Ballast for a desk lamp, hidden in its foot. It also carries the mains connections. Datum: its underside and the column's axis; x right, y to the back.

- Mass at least 1.8 kg.
- Room: radius 83 mm up to 23 mm high, 67 mm at 31 mm. It supports a thin shell at 56.7 mm, round the axis.
- An M10 tube on the axis ends 9 mm up. Its nut and washer, 18 mm across and 9.4 mm thick, pull upward with 3,000 N.
- A 4 mm dowel enters the top by 8 mm at y 10.5.
- M3 screws from below: terminal block (15 mm high) at x 25 and 35, y 0; cord clamp at x ±8, y 48, with 156 N pull toward the back; cover at radius 74, at 30, 150 and 270 degrees.
- M4 earth screw at x 30, y -38.
- The cord's bushing, 11 mm across, reaches in to y 79 at 13 mm high.
- Dry indoor use, 3,000 a year.

Grey iron puts the most mass into this room for a simple casting, and it takes threads. The part comes to about 297 cm3 x 7.2 g = 2.1 kg.

Most of the iron sits in a rim of 82 mm radius, low and far out. Inside it a pocket houses the wiring under a 9 mm web. A central boss of 15 mm radius rises to 56.7 mm and backs the shell where the nut pulls.

It is sand cast, so the walls have 3 degrees of draft both ways from a parting line at the pocket's floor, and 3 mm fillets. Foot and boss are turned. A flat seat 122 mm across is cut 1.5 mm into the web, so that nut, clamp, terminals and earth lug all bear on clean metal 20 mm above the foot. That leaves 7.5 mm of web for the threads.

A 20 mm channel through the back of the rim clears the bushing and the cord. The cover's screw holes are blind, with 7 mm of thread. Paint keeps rust off.

CAD program (CadQuery, mm):

```python
"""Weight."""

import cadquery as cq
from math import cos, radians, sin, tan

TUBE_HOLE = 10.5
DRILL_POINT = 118
BASE_TOP = 61.5
SHEET = 0.8
FELT = 3
COVER = 1
COVER_R = 74
COVER_SCREWS = [(COVER_R * cos(radians(a)), COVER_R * sin(radians(a))) for a in (30, 150, 270)]
WEIGHT_Z = FELT + COVER
WEIGHT_H = BASE_TOP - SHEET - WEIGHT_Z
WEIGHT_R, POCKET_R, POCKET_H, WEB, BOSS_R, CAST_R, DRAFT = 82, 67, 18.5, 9, 15, 3, 3
CHANNEL_W, SEAT_D, SEAT_DEPTH = 20, 122, 1.5  # the cord's channel runs into the seat
BLOCK_X = 30
POLE_PITCH = 10
EARTH_AT = (30, -38)
CLAMP_Y = 48
CLAMP_PITCH = 16
EARTH_THREAD = 4
SCREW = 3
COVER_TAP = 7
BLOCK_SCREWS = [(BLOCK_X + s * POLE_PITCH / 2, 0) for s in (-1, 1)]
CLAMP_SCREWS = [(s * CLAMP_PITCH / 2, CLAMP_Y) for s in (-1, 1)]
CORE_HOLE = {SCREW: 2.5, EARTH_THREAD: 3.3}  # tap drills
PIN_Y = 10.5
PIN_HOLE = 4.2
PIN_DEPTH = 8


def point_height(d):
    return d / 2 / tan(radians(DRILL_POINT / 2))


def drilled(d, depth):
    """What a twist drill takes away, from z = 0 down."""
    return (
        cq.Workplane("XZ")
        .polyline([(0, 0), (0, -depth - point_height(d)), (d / 2, -depth), (d / 2, 0)])
        .close()
        .revolve(360, (0, 0, 0), (0, 1, 0))
    )


def weight_casting(stock=0):
    """The weight as cast, with stock on its foot and boss."""
    lean, top, high = tan(radians(DRAFT)), POCKET_H + WEB, WEIGHT_H + stock
    corners = [
        (POCKET_R - lean * POCKET_H, POCKET_H),
        (WEIGHT_R - lean * (WEB - 4), top - 4),
        (POCKET_R, top),
        (BOSS_R + lean * (WEIGHT_H - top), top),
    ]
    half = cq.Sketch().polygon([
        (0, POCKET_H),
        corners[0],
        (POCKET_R + lean * stock, -stock),
        (WEIGHT_R - lean * (POCKET_H + stock), -stock),
        (WEIGHT_R, POCKET_H),
        *corners[1:],
        (BOSS_R - lean * stock, high),
        (0, high),
        (0, POCKET_H),
    ])
    for x, z in corners:
        half = half.vertices(cq.selectors.NearestToPointSelector((x, z, 0))).fillet(CAST_R).reset()
    casting = cq.Workplane("XZ").placeSketch(half).revolve(360, (0, 0, 0), (0, 1, 0))

    # cord channel, drafted both ways from the parting
    length = 2 * (WEIGHT_R - POCKET_R) + CHANNEL_W
    below, above = POCKET_H + 4, top + 1 - POCKET_H
    channel = (
        cq.Workplane("XY", origin=(0, WEIGHT_R, -4))
        .slot2D(length + 2 * lean * below, CHANNEL_W + 2 * lean * below, 90)
        .workplane(offset=below)
        .slot2D(length, CHANNEL_W, 90)
        .workplane(offset=above)
        .slot2D(length + 2 * lean * above, CHANNEL_W + 2 * lean * above, 90)
        .loft(ruled=True)
    )
    return casting.cut(channel)


# flat seat for nut, cord clamp, terminal block and earth lug
seat = cq.Workplane("XY").circle(SEAT_D / 2).extrude(POCKET_H + SEAT_DEPTH)

weight = (
    weight_casting()
    .cut(seat)
    .faces(">Z")
    .workplane(origin=(0, 0, 0))
    .hole(TUBE_HOLE)
    .pushPoints([EARTH_AT])
    .hole(EARTH_THREAD)
    .pushPoints(BLOCK_SCREWS + CLAMP_SCREWS)
    .hole(SCREW)
)

cover_hole = (
    drilled(CORE_HOLE[SCREW], COVER_TAP + 2)
    .union(cq.Workplane("XY").circle(SCREW / 2).extrude(-COVER_TAP))
    .rotate((0, 0, 0), (1, 0, 0), 180)
)
for x, y in COVER_SCREWS:
    weight = weight.cut(cover_hole.translate((x, y, 0)))

weight = weight.cut(drilled(PIN_HOLE, PIN_DEPTH).translate((0, PIN_Y, WEIGHT_H)))

result = weight
```
